- Plain bearing between the steel pin of a small universal joint and one ear of its aluminium fork.
- Measured along the pin from the joint's middle: the cross block ends at 4.4 mm, and the ear runs from 5.1 to 8 mm.
- Pin: 3.96 mm, stainless steel. On one side its 5.2 mm head comes to rest at 7.5 mm and must stop on the bush, not on the ear.
- Ear bore: 5.45 mm.
- Load: 160 N across the pin, reversing with the drive.
- Motion: rocks through up to 35° each way, as often as 28 times a second.
- It goes in from inside the fork, before the block.
- Dust and water reach it. 640 a year.

Stainless steel rocking straight in aluminium would wear the ear, which is the costly piece to lose. A loose brass bush takes the wear instead, and can turn on the pin or in the ear.

Only 0.7 mm of wall fits between the 4.05 mm bore and the 5.4 mm outside. That suits free-cutting C360, turned from bar and tumbled. The bush bears on 3 mm of pin, so 160 N gives about 13 MPa.

A flange, 7 mm across and 0.5 mm thick, fills most of the 0.7 mm between block and ear. It keeps the cross central and stops the bush from leaving outward. The far end reaches 7.5 mm, where it meets the pin's head and holds it off the ear. That end is chamfered to 4.8 mm, to find the bore from inside the fork.

CAD program (build123d, mm):

```python
"""Joint bush."""

from build123d import *

ADD = Mode.ADD
JOINT_PIN_L = 15
JOINT_BUSH, JOINT_BUSH_BORE = [(7, 4.45), (7, 4.95), (5.4, 4.95), (5.4, JOINT_PIN_L / 2 - 0.3), (4.8, JOINT_PIN_L / 2)], 4.05


def outline(points, plane=Plane.XY):
    """A closed outline through (u, v) corners; a third number rounds that corner."""
    with BuildSketch(plane) as sketch:
        Polygon(*[p[:2] for p in points], align=None)
        for u, v, radius in (p for p in points if len(p) > 2 and p[2]):
            fillet(sketch.vertices().sort_by_distance((u, v, 0))[0], radius)
    return sketch.sketch


def turned(points, plane=Plane.XY, mode=ADD):
    """A solid of revolution about the plane's z, through (diameter, z) corners; a third number rounds that corner."""
    half = [(0, points[0][1]), *[(p[0] / 2, *p[1:]) for p in points if p[0]], (0, points[-1][1])]
    section = outline(half, Plane(plane.origin, plane.x_dir, -plane.y_dir))
    return revolve(section, Axis(plane.origin, plane.z_dir), mode=mode)


with BuildPart() as bush:
    turned(JOINT_BUSH)
    Hole(JOINT_BUSH_BORE / 2)

result = bush.part
```
